A gas analyser's sensor sits in vacuum and its electronics in air. Nine identical pins carry power and signals through the wall between them.

Positions run from the air face of a 5 mm thick alumina disc, positive toward the vacuum.

- Seal vacuum-tight in a 1.7 mm hole through the disc. One pin sits in an alumina bead of the same thickness and bore.
- Air side: plug by hand into a sprung contact of 1.56 mm bore. Its mouth is at -16.5 mm and its bottom at -25.5 mm. Engage at least 5 mm.
- Vacuum side: end at +20.5 mm, where the pin meets a 1.6 mm lead inside a coupler, or lies flush with the floor of an ion cup. Both have 1.7 mm holes.
- Carry up to 1.8 A, and up to 1 kV.
- Withstand baking at 200 °C.
- 9,000 a year.

The seal decides the material. The pin is brazed into alumina, and a stainless pin would shrink about 1.6 × 10e-6 × 780 K = 0.012 mm more than its hole on cooling, pulling at the joint. Kovar stays close to alumina, so the pin is Kovar wire, cut to length and gold-plated for the plug contact.

At 1.6 mm diameter it leaves 0.05 mm all round in the 1.7 mm holes, which the braze fills by capillary action. Kovar conducts poorly, but 42.5 mm of it has only about 0.01 ohm, so 1.8 A makes 0.03 W.

The length is 22 mm on the air side plus 20.5 mm on the other. That puts 5.5 mm into the contact and leaves 3.5 mm before its bottom. A 0.25 mm chamfer reduces the tip to 1.1 mm, so it finds the 1.56 mm bore. Both ends are alike, and the pin can be loaded either way round.

The part in FreeCAD (millimetres):

```python
"""Pin, standing on its air end at z = 0; the disc's air face lies at z = 22.

PIN_END and PIN_TOP count from a plane 20 mm to the vacuum side of that face.
"""

import FreeCAD as App
import Part
from FreeCAD import Vector

PIN_D = 1.6
PIN_END = -42
PIN_TOP = 0.5
WIRE_CHAMFER = 0.25

length = PIN_TOP - PIN_END

piece = Part.makeCylinder(PIN_D / 2, length)
rims = [e for e in piece.Edges if isinstance(e.Curve, Part.Circle)]
piece = piece.makeChamfer(WIRE_CHAMFER, rims)

result = piece
Part.show(result)
```
